Joins a splayed landing leg to the underside of a drone's beam. All sizes in mm from the beam's centreline and underside.

- Beam: 28.6 wide, flat below. The housing's side wall runs along its outboard side and ends flush with its underside; the wall's outer face is about 18 from the centreline.
- Two steel M5 bolts come through the beam, 2.5 inboard of its centreline and 44 apart along it, each inside a 7.94 tube that stands 3.95 out of the beam. Washers are 15 across.
- Leg: tube of 22.2 outside diameter, leaning out 15 degrees. Its axis meets the beam's underside 4 outboard of the centreline, and its top end is 11.6 below.
- The leg must be held without play, and be replaceable with a screwdriver.
- Hard landing: 327 N up at the foot, which can bend the leg with 42 N m at a point 50 down from its end.
- Mud, water and sun; the same part at left and right, front and rear.
- 12,000 a year.

A socket 50 mm deep spreads the landing moment: 6 x 42,000 / (22.5 x 50²) is 4.5 MPa at its ends, modest for glass-filled nylon. At this number PA6-GF30 is moulded, parted along the leg's axis, with slides for socket and top face.

The socket's core needs draft, which would leave a clamp closing on a cone, so the bore is drilled straight to 22.5 mm afterwards. A slit on one side and two 2.9 mm screws through ears close it on the leg. The wall is about 3.2 mm.

The flange is 60 mm long and about 4 mm thick at the bolts, matched to the tubes' 3.95 mm, so that the bolts press mainly on metal and don't crush the nylon. Its 8.2 mm holes locate on the tubes. Two gussets run along the flange. Measured from the beam's underside, the outboard one is 15 mm deep where it leaves the socket, and the inboard one 9 mm at its middle. It fits its two bolts either way round, so one part serves both sides.

The flange works harder than the socket. Its bolts stand in one line, 17 mm from the beam's outboard edge, on which it pries in a hard landing: 42,000 / 17 is 2.5 kN, or 1.2 kN at each bolt. If that bends a strip 20 mm wide and 4 mm thick at 5 mm from the socket's wall, 6 x 1,200 x 5 / (20 x 4²) is about 110 MPa, roughly what damp PA6-GF30 bears. This is a rough sum and leaves no reserve, so a moulded socket, bolted down as on the beam, must first carry the 42 N m in a test, and do so damp, since dry nylon is much stronger. If it cracks, the flange must grow to 6 mm, which brings the stress down to 50 MPa, with tubes that stand out 2 mm further and longer bolts.

The part in OpenSCAD (millimetres):

```openscad
// Leg socket.
// Drawn under the left beam, whose centreline is at x = 138.3 and underside at z = 560;
// +x is outboard, and y = 0 is midway between the bolts.

$fn = 96;
eps = 0.01;

DRAFT = 1.0;
FINE_DRAFT = 0.6;  // long walls, cores and seats
LEAD_IN = 0.5;
PILOT = 2.3;  // thread-forming screws, 2.9
CLEAR = 3.2;
BELLY = 560;
SIDE = 157;
BEAM_W = 28.575;
BEAM_IN = 124;
BEAM_X = BEAM_IN + BEAM_W / 2;
BOLT_X = BEAM_X - 2.5;
SPACER_HOLE = 8.2;
TRACK = 573;
FOAM_D = 44;
SKID_Z = FOAM_D / 2;
LEG_D = 22.225;
LEG_SPLAY = 15;
LEG_TO = 545;
SOCKET_MOUTH = 495;
LEG_BOLT = 22;
FITTING_WALL = 3;
EAR_OUT = 4.6;
EAR_HALF = 8;
EAR_W = 9;
SLIT = 1.6;
LEG_BORE = 22.5;  // drilled after moulding, so that the slit closes on a straight bore
LEG_SEAT = 0.08;  // the leg stands in the drill's cone

SOCKET_FLANGE = 4;
SOCKET_DEPTH = LEG_TO - SOCKET_MOUTH;
SOCKET_SCREWS = [SOCKET_DEPTH - 6, SOCKET_DEPTH - 22];
EAR_X = LEG_D / 2 + EAR_OUT;

x0 = BEAM_IN - 0.5;
x1 = SIDE + 2;
half = LEG_BOLT + 8;

// The socket's frame: z runs down the left leg's axis, x points outboard.
module on_socket() {
    translate([TRACK / 2 - LEG_TO * sin(LEG_SPLAY), 0, SKID_Z + LEG_TO * cos(LEG_SPLAY)])
        rotate([180, -LEG_SPLAY, 0])
            children();
}

// A round pin along y, narrowing to both sides of y = 0.
module drafted_pin(r, length, draft) {
    for (a = [-90, 90])
        rotate([a, 0, 0])
            cylinder(h = length, r1 = r, r2 = r - length * tan(draft));
}

// The lead-in of a bore that runs down from the origin.
module mouth(d) {
    depth = LEAD_IN + 0.3;
    translate([0, 0, -depth])
        cylinder(h = depth + eps, d1 = d + 2 * LEAD_IN - 2 * depth, d2 = d + 2 * LEAD_IN + 2 * eps);
}

// A hole along z that is full down to bottom, and ends in the drill's cone.
module drilled(d, bottom, top) {
    rotate_extrude()
        polygon([[0, bottom - d / 2 * tan(31)], [d / 2, bottom], [d / 2, top], [0, top]]);
}

module lugs() {
    for (z = SOCKET_SCREWS)
        hull()
            for (x = [EAR_X / 2, EAR_X])
                translate([x, 0, z])
                    drafted_pin(EAR_W / 2, EAR_HALF, DRAFT);
}

module slit() {
    top = SOCKET_DEPTH + 1;
    depth = SOCKET_DEPTH - min(SOCKET_SCREWS) + 12;
    wide = SLIT / 2 + 0.2;
    narrow = wide - depth * tan(FINE_DRAFT);
    rotate([90, 0, 90])
        linear_extrude(25)
            polygon([[-narrow, top - depth], [narrow, top - depth], [wide, top], [-wide, top]]);
}

module screw_holes() {
    for (z = SOCKET_SCREWS)
        translate([EAR_X, 0, z]) {
            rotate([-90, 0, 0]) cylinder(h = EAR_HALF + 1, d = CLEAR);
            rotate([90, 0, 0]) cylinder(h = EAR_HALF + 1, d = PILOT);
        }
}

module leg_bore() {
    drilled(LEG_BORE, LEG_SEAT, SOCKET_DEPTH + 1);
    translate([0, 0, SOCKET_DEPTH]) mouth(LEG_BORE);
    // open above the seat
    translate([0, 0, -18])
        cylinder(h = 18, r1 = LEG_D / 2 - 1 - 18 * tan(DRAFT), r2 = LEG_D / 2 - 1);
}

module flange() {
    radius = 1;
    hull()
        for (x = [x0 + radius, x1 - radius], z = [BELLY - SOCKET_FLANGE - 0.2 + radius, BELLY + 5 - radius])
            translate([x, 0, z])
                drafted_pin(radius, half, FINE_DRAFT);
}

module gusset(x, depth) {
    thick = 1.6;
    thin = thick - half * tan(FINE_DRAFT);
    intersection() {
        translate([x, 0, BELLY - 26])
            linear_extrude(26)
                polygon([[-thin, -half], [thin, -half], [thick, 0], [thin, half], [-thin, half], [-thick, 0]]);
        translate([x - 5, 0, 0])
            rotate([90, 0, 90])
                linear_extrude(10)
                    polygon([[-half + 1, BELLY], [-half + 1, BELLY - 4], [0, BELLY - depth],
                             [half - 1, BELLY - 4], [half - 1, BELLY]]);
    }
}

module bolt_hole() {
    translate([0, 0, -5]) cylinder(h = 5 + eps, d = SPACER_HOLE);
    mouth(SPACER_HOLE);
}

difference() {
    union() {
        on_socket() {
            translate([0, 0, -20])
                cylinder(h = SOCKET_DEPTH + 20, d = LEG_D + 2 * FITTING_WALL + 0.6);
            lugs();
        }
        flange();
        gusset(125.5, 9);
        gusset(151, 25);
    }
    translate([100, -50, BELLY]) cube([100, 100, 30]);
    on_socket() {
        slit();
        screw_holes();
        leg_bore();
    }
    for (s = [1, -1])
        translate([BOLT_X, s * LEG_BOLT, BELLY]) bolt_hole();
}
```
